The camera of a drone sits in a housing that tilts between two arms. The datum is the tilt axis, x, at mid-width; −y is forward when level.

- The arms' inner faces are at x ±24. Behind the housing a bar starts at y 17, and a neck passes 16 above the axis. The housing turns from 30° up to straight down.
- Right end: a Ø23 tilt motor turns it, with three M2 threads on radius 6. The motor's face is at x 23.5 and it gives 0.025 N m.
- Left end: a metal cap, Ø30 × 3, carries the camera in from the left. Its spigot is Ø25.9 × 2. It is held and clocked by two 2.2 mm tapping screws 11.2 above and below the axis, and has notches 5.6 wide there.
- Camera: 16 × 10 × 16, with a Ø8 lens reaching y −11.5. It gives off 1.5 W.
- A glass window, Ø13 × 1, protects the lens.

200 a year; sun and dry air.

A light, round housing suits a motor of only 0.025 N m, so I print it in ASA as a thin drum. It is Ø30 with a 1.8 wall and 44 long; with the cap it fills 47 of the 48 between the arms and leaves 0.5 at each side.

The right end is closed by a 2 mm wall with three Ø2.4 holes for the motor's screws. The left end is open, Ø26.4, so camera and cap go in together. Two bosses at its edge, 5 wide and 10 long, take the tapping screws in Ø1.75 pilots, and the cap's notches fit over them.

The window lies in a Ø13.5 seat within a bezel that stands 0.6 proud of the drum. At 30° up the bezel's edge reaches 14.5 above the axis, below the neck. A 5 × 1.2 slanted slot beside it is a vent.

It prints standing on the closed end, in 0.1 mm layers with some support.

CAD program (build123d, mm):

```python
"""Camera drum."""

import math
from build123d import *

CLEAR = {2: 2.4, 2.5: 2.9, 3: 3.4, 4: 4.5}
BEDDING = 0.25
DRUM_D = 30
DRUM_L = 47
DRUM_WALL = 1.8
DRUM_CAP_T = 3
DRUM_VENT, DRUM_VENT_X, DRUM_VENT_LEAN = (5, 1.2), 18.5, 20
WINDOW_D = 13
WINDOW_T = 1
WINDOW_HOLE = 10.5
WINDOW_Y = 15.6
DRUM_BOSS = 5
DRUM_BOSS_L = 10
TAPPING_PILOT = 1.75
DRUM_SCREW_R = 11.2
MOTOR_FACE_R = 6
MOTOR_SCREW_AT = 30


def polar(r, angle, *rest):
    return (r * math.cos(math.radians(angle)), r * math.sin(math.radians(angle)), *rest)


def facing(point, way):
    """The place at a point whose z points that way."""
    return Plane(origin=point, z_dir=way).location


UP, DOWN = (Align.CENTER, Align.CENTER, Align.MIN), (Align.CENTER, Align.CENTER, Align.MAX)
FACE_SCREWS = [polar(MOTOR_FACE_R, MOTOR_SCREW_AT + 120 * k) for k in range(3)]
TILT_FRAME = Plane(origin=(0, 0, 0), x_dir=(0, 1, 0), z_dir=(1, 0, 0))  # looks along the tilt axis
DRUM_SCREWS = [(0, z) for z in (DRUM_SCREW_R, -DRUM_SCREW_R)]


def drum_keys(wide):
    """From each screw of the cap out to the drum's wall."""
    with BuildSketch() as keys:
        with PolarLocations(DRUM_SCREW_R + 1, 2, 90):
            SlotCenterToCenter(2, wide)
    return keys.sketch


open_end, bore = DRUM_CAP_T - DRUM_L / 2, DRUM_D / 2 - DRUM_WALL
with BuildPart() as drum:
    with Locations(TILT_FRAME.offset(open_end)):
        Cylinder(DRUM_D / 2, DRUM_L - DRUM_CAP_T, align=UP)
        Cylinder(bore, DRUM_L - DRUM_CAP_T - 2, align=UP, mode=Mode.SUBTRACT)
    with BuildSketch(TILT_FRAME.offset(open_end)):  # bosses for the cap's screws, which also clock it
        add(drum_keys(DRUM_BOSS))
        Circle(bore + 0.5, mode=Mode.INTERSECT)
        with Locations(*DRUM_SCREWS):
            Circle(TAPPING_PILOT / 2, mode=Mode.SUBTRACT)
    extrude(amount=DRUM_BOSS_L)
    with Locations(facing((0, -WINDOW_Y, 0), (0, -1, 0))):  # bezel of the window
        Cylinder(WINDOW_D / 2 + 1.2, WINDOW_Y - bore + 0.6, align=DOWN)
        CounterBoreHole(WINDOW_HOLE / 2, WINDOW_D / 2 + BEDDING, WINDOW_T, depth=5)
    with BuildSketch(Plane.XZ):
        with Locations((DRUM_VENT_X, 0)):
            SlotOverall(*DRUM_VENT, rotation=DRUM_VENT_LEAN)
    extrude(amount=DRUM_D, mode=Mode.SUBTRACT)
    with Locations(*[TILT_FRAME.offset(DRUM_L / 2).location * Pos(x, y) for x, y in FACE_SCREWS]):
        Hole(CLEAR[2] / 2, depth=2)

result = drum.part
```
